Eight thin signal and supply wires, a bundle 3.4 mm thick, must cross a tube in which a battery cage swings through ±82°. Design what carries them past it.

- The cage sweeps a radius of 95 mm; the bore at the tube's ends has a radius of 103 mm.
- A wheel closes each end. Each has a slot with round ends, 15.4 × 6.2 mm overall, centred 99.8 mm above the axis.
- Covers outside the wheels stand 718 mm apart. Each has a notch 7 mm wide in front of the slot, for the wires. At full depth they come about 0.5 mm closer.
- The wires may not touch the cage anywhere, nor chafe through to metal.
- It goes in from one end after the cage is in place.
- Dry air, 30 a year.

Only 8 mm of radius is free between cage and bore, and the slots are 6.2 mm high. A closed box section of 10 × 6 mm slides through both slots and leaves 1.8 mm to the cage. Closed matters here: in an open channel a slack wire could drop into the cage.

With 0.8 mm walls the inside is 8.4 × 4.4 mm, enough for the 3.4 mm bundle. Laminate insulates, so a chafed wire can't short to the hull through it. The section is bought as a box and only sawn to length.

That length is 717 mm. The 1 mm of end play exceeds the 0.5 mm by which the covers close in at depth, so the duct is never squeezed. The weak spot is sag over the long free span, 694 mm between the 12 mm thick wheels. In phenolic laminate (7 GPa, I = 120 mm⁴) duct and wires weigh 52 g/m and sag 5wL⁴/384EI = 1.8 mm. The duct also settles by 0.1 mm in its slots, so only 1.7 mm is free: a phenolic duct reaches the cage's sweep.

The duct is therefore of glass-epoxy laminate (18 GPa), in the same section. With its wires that weighs 63 g/m, sags 0.9 mm and leaves 0.8 mm. The sag still has to be measured, with the wires in, before the first duct is fitted.

The model, in CadQuery, is of the duct alone:

```python
"""Cable duct, of glass-epoxy laminate: a phenolic one would sag into the cage's sweep."""

import cadquery as cq

AFT = 680
FORE = 1310
SPIGOT_L = 36
WHEEL_FLANGE = 8
DUCT_W = 10
DUCT_H = 6
DUCT_WALL = 0.8
DUCT_END_PLAY = 1
REAR_WHEEL_X, FRONT_WHEEL_X = AFT - SPIGOT_L - WHEEL_FLANGE, FORE + SPIGOT_L + WHEEL_FLANGE
DUCT_L = FRONT_WHEEL_X - REAR_WHEEL_X - DUCT_END_PLAY

duct = (
    cq.Workplane("XY")
    .rect(DUCT_W, DUCT_H)
    .rect(DUCT_W - 2 * DUCT_WALL, DUCT_H - 2 * DUCT_WALL)
    .extrude(DUCT_L)
)

result = duct
```
